Design the cross shaft that turns the camera lift's two arms. Measure from the crawler's centre plane along the shaft, plus to the right.

- Bronze bushes, bore 15.04, lie 19.5 to 43.3 out on each side, then lip seals for 15 mm to 48.3. Wet grit lies beyond.
- Each arm has a root 12 thick from 49 out, with an 11 mm square hole, and is held by an M5 screw and a 15 mm washer.
- The worm wheel, -6 to 12.8, grips a 16 mm seat through a tolerance ring that slips at 22 N m. One arm may have to take all of that.
- A stop plate, 12.8 to 18.8, has a 20.1 mm hole with flats 16.1 apart. Seen from the right, the squares stand 53° anticlockwise from these flats.
- An angle sensor with a 15 mm bore sits at -19 to -14.

The shaft enters from the right through 22 mm holes, with wheel, stop and sensor already in place. We build 200 a year.

Because the shaft is pushed through parts already in place, its diameters have to grow from left to right: 14.96 for the left bush and sensor, 16 for the tolerance ring, then 20 for the stop. The right journal is 14.96 again, and its bush follows from outside.

Seals in grit would score a soft shaft. I turn it from stainless 420, and harden and grind the journals and the ring's seat.

Two flats, 16 apart, drive the stop, so the stop turns with the arms even when the wheel slips. The ends are milled to squares of 10.97 mm. With 22 N m on one of them the shear is 22,000 / (0.208 × 10.97³) = 80 MPa, which the steel carries easily.

The shaft ends 0.2 mm inside each arm's outer face, so the washer clamps the arm against the square's shoulder and not against the shaft's end. M5 threads 10 mm deep take the screws.

CAD program (build123d, mm):

```python
"""Lift shaft."""

from dataclasses import dataclass
from math import radians, tan
from build123d import *

PITCH = {2: 0.4, 2.5: 0.45, 3: 0.5, 4: 0.7, 5: 0.8, 6: 1, 8: 1.25}
TAP_DRILL = {2: 1.6, 2.5: 2.05, 3: 2.5, 4: 3.3, 5: 4.2, 6: 5, 8: 6.8}
LEAD_IN = 0.4
END_PLAY = 0.2
AXLE_D = 15
LAND_D = 14.96
LIFT_ANGLE = 53
ARM_Y = 49
ARM_ROOT_T = 12
ARM_SQUARE = 11
WORM_WHEEL_W = 12
WORM_WHEEL_HUB = (27, 12.8)
SLIP_SEAT_D = 16
STOP_SEAT_D = 20
STOP_T = 6


@dataclass(frozen=True)
class Holes:
    """Like holes: mouths, the way in, and the drill's size and depth; then what follows the drill."""
    name: str
    at: list
    along: tuple
    d: float
    depth: float
    thread: float = 0
    pitch: float = 0
    length: float = 0
    ream: float = 0
    sink: float = 0
    seat: tuple = ()
    point: float = 118


def tapped(name, at, along, m, length, pitch=None, depth=None, **more):
    core = m - pitch if pitch else TAP_DRILL[m]
    pitch = pitch or PITCH[m]
    return Holes(name, at, along, core, depth or round(length + 1.7 * pitch, 1), thread=m, pitch=pitch, length=length, **more)


def drill(*groups):
    """Cuts holes into the part that is being built."""
    for h in groups:
        mouth = h.seat[0] if h.seat else h.thread or h.ream or h.d
        rim = [(0, 0), (h.sink / 2, 0), (mouth / 2, (h.sink - mouth) / 2)] if h.sink else [(0, 0), (mouth / 2, 0)]
        step = h.seat[1] if h.seat else h.length
        wall = [(mouth / 2, step), (h.d / 2, step)] if step else []
        tool = solid_of([*rim, *wall, (h.d / 2, h.depth), (0, h.depth + h.d / 2 / tan(radians(h.point / 2)))])
        add([Plane(p, z_dir=h.along).location * tool for p in h.at], mode=Mode.SUBTRACT)


def solid_of(outline):
    return Solid.revolve(Face(Wire.make_polygon([(r, 0, z) for r, z in outline])), 360, Axis.Z)


def turned(outline, mode=Mode.ADD):
    with BuildSketch(Plane.XZ) as half:
        Polygon(*outline, align=None)
    revolve(half.sketch, Axis.Z, mode=mode)


def stepped(outside, inside=(), edge=LEAD_IN):
    """The outline of a turned piece from (diameter, from, to) lengths, with its outer corners chamfered."""
    bore = inside or [(0, outside[0][1], outside[-1][2])]
    corners = [(d / 2, z) for d, *span in outside for z in span] + [(d / 2, z) for d, *span in bore for z in span][::-1]
    corners = [Vector(*p) for k, p in enumerate(corners) if p != corners[k - 1]]
    outline = []
    for before, p, after in zip(corners[-1:] + corners, corners, corners[1:] + corners):
        a, b = before - p, after - p
        size = min(edge, 0.45 * a.length, 0.45 * b.length)
        cut = p.X > 0 and b.cross(a).Z > 0 and size > 0.15
        outline += [p + a.normalized() * size, p + b.normalized() * size] if cut else [p]
    return [(p.X, p.Y) for p in outline]


def block(x, y, z, mode=Mode.ADD):
    with Locations((min(x), min(y), min(z))):
        Box(abs(x[1] - x[0]), abs(y[1] - y[0]), abs(z[1] - z[0]), align=Align.MIN, mode=mode)


def slab(sketch, plane, amount, mode=Mode.ADD):
    extrude(plane * sketch, amount, dir=plane.z_dir, mode=mode)


SHAFT_END = ARM_Y + ARM_ROOT_T - END_PLAY
SLIP_SEAT, STOP_END = (-WORM_WHEEL_W / 2 - 0.5, WORM_WHEEL_HUB[1]), WORM_WHEEL_HUB[1] + STOP_T
LIFT_SHAFT_HOLES = [tapped("arm screw", [(0, 0, way * SHAFT_END)], (0, 0, -way), 5, 10, sink=5.6) for way in (-1, 1)]


def lift_shaft_outline(stock=0.0):
    """Its journals and the tolerance ring's seat are hardened and ground."""
    return stepped([(LAND_D + 2 * stock, -SHAFT_END, SLIP_SEAT[0]), (SLIP_SEAT_D + 2 * stock, *SLIP_SEAT), (STOP_SEAT_D, SLIP_SEAT[1], STOP_END), (LAND_D + 2 * stock, STOP_END, SHAFT_END)])


with BuildPart() as shaft:
    turned(lift_shaft_outline())
    for way in (-1, 1):
        block((way * SLIP_SEAT_D / 2, way * STOP_SEAT_D), (-STOP_SEAT_D, STOP_SEAT_D), (SLIP_SEAT[1], STOP_END), Mode.SUBTRACT)
    with BuildSketch() as waste:
        Circle(AXLE_D)
        Rectangle(ARM_SQUARE - 0.03, ARM_SQUARE - 0.03, rotation=LIFT_ANGLE, mode=Mode.SUBTRACT)
    for way in (-1, 1):
        slab(waste.sketch, Plane.XY.offset(way * ARM_Y), way * ARM_ROOT_T, Mode.SUBTRACT)
    drill(*LIFT_SHAFT_HOLES)

result = shaft.part
```
